Two of these lugs stand side by side on a gripper's steel base plate and hold the pin that a crane hook lifts; that makes 1,200 a year. Taking the plate's top face as datum, the 20 mm pin has its centre 76 mm up. The plate is 6 mm thick, with a slot of 30.7 × 6.7 mm under the middle of each lug, and offers 130 mm of length there. The hook lifts 3.48 kN, the gripper's own 4.8 kg included, and can sit 10 mm off the middle of a pair whose centres are 46 mm apart. Its collar begins 144 mm above the plate. The outer face must take a label of 68 × 36 mm and one of 27 × 10 mm, below a pin head 25 mm across. Damp workshop air and knocks are normal.

With the hook off centre, one lug takes 3481 × 33 / 46 = 2.50 kN. That is little for 6 mm S355: above the bore 13.75 mm of metal remains, so tearing out gives 2500 / (2 × 13.75 × 6) = 15 MPa. The labels therefore set the width more than the load does. The lug is 92 mm wide for its first 22 mm and then tapers to 38 mm at the top, 100 mm up. At 47 mm it is still 75 mm wide, which holds the larger label.

The outline is laser cut, with R3 at the shoulders and the top corners. A tab of 30 × 5 mm drops into the plate's slot and places the lug for welding. The bore is drilled to 20.5 mm, for 0.5 mm of play, and chamfered 0.8 mm on both sides to lead the pin in.

CAD program (build123d, mm):

```python
"""Cheek. Upright lug for the lifting pin; it stands on its edge y = 0."""

from build123d import *

CHEEK_T = 6
CHEEK_H = 100
CHEEK_BASE = 92
CHEEK_TOP = 38
CHEEK_SHOULDER = 22  # height at which the sides begin to slope
CHEEK_CORNER = 3
TAB_W, TAB_H = 30, 5  # a tab puts each cheek in its place for welding
PIN_HEIGHT = 76
PIN_BORE = 20.5  # 0.5 of play on the pin
BORE_CHAMFER = 0.8  # leads the pin in and clears its fillet

with BuildPart() as cheek:
    with BuildSketch() as outline:
        Polygon((0, 0), (CHEEK_BASE / 2, 0), (CHEEK_BASE / 2, CHEEK_SHOULDER), (CHEEK_TOP / 2, CHEEK_H), (0, CHEEK_H), align=None)
        mirror(about=Plane.YZ)
        fillet(outline.vertices().filter_by_position(Axis.Y, CHEEK_SHOULDER, CHEEK_H), CHEEK_CORNER)
        Rectangle(TAB_W, TAB_H, align=(Align.CENTER, Align.MAX))
    extrude(amount=CHEEK_T)
    with Locations((0, PIN_HEIGHT)):
        Hole(PIN_BORE / 2)
    chamfer(cheek.edges(Select.LAST).filter_by(GeomType.CIRCLE), BORE_CHAMFER)

result = cheek.part
```
